When the robot backs into its charging dock, sprung pins touch two bare conductors on its rear hatch. Design that conductor; both are the same. It carries 3 A at 42 V.

The hatch face is flat and upright for 62 mm to each side of the centre line. The conductors' centre lines lie 90 and 106 mm above the floor. On each line the hatch offers M3 threads 36 mm to either side of centre and a 4 mm hole at centre for the lead. Switch and sensor rims begin at 114 mm height. The pins may land up to 25 mm off centre and slide a little each time, several times a day. Hands and cleaning cloths touch the face. Quantity: 400 a year.

The pins need a smooth strip that keeps conducting after years of sliding and wiping. Brass C260 conducts well and takes a lead soldered to its back; 5 µm of nickel keeps the face from tarnishing. Laser-cutting from 2 mm sheet needs no tool.

The strip is 90 × 12 mm. Two of them at 16 mm pitch leave a 4 mm gap between plus and minus, and the upper one ends at 112 mm, just under the switch rims. Its ends are full half-circles, so no corner catches a cloth, and the edges are tumbled.

Two 3.4 mm holes take M3 button heads at ±36 mm. Between the heads, about 66 mm of plain face remain, or 33 mm to each side of centre, more than the 25 mm that the pins can stray. The 24 mm² section is far more than 3 A needs; the thickness is there for stiffness between the screws.

The model, in OpenSCAD:

```openscad
// Dock contact, drawn lying flat: the origin is the middle of its back, over the lead's hole; x runs across the hatch, and z points out of the hatch's face.

$fn = 96;

clear_3 = 3.4;  // ISO 273, medium
contact_size = [90, 12];
contact_t = 2;
contact_screws = 36;

module slot_overall(size) {
    hull()
        for (s = [1, -1])
            translate([s * (size[0] - size[1]) / 2, 0])
                circle(d = size[1]);
}

linear_extrude(height = contact_t)
    difference() {
        slot_overall(contact_size);
        for (s = [1, -1])
            translate([s * contact_screws, 0])
                circle(d = clear_3);
    }
```
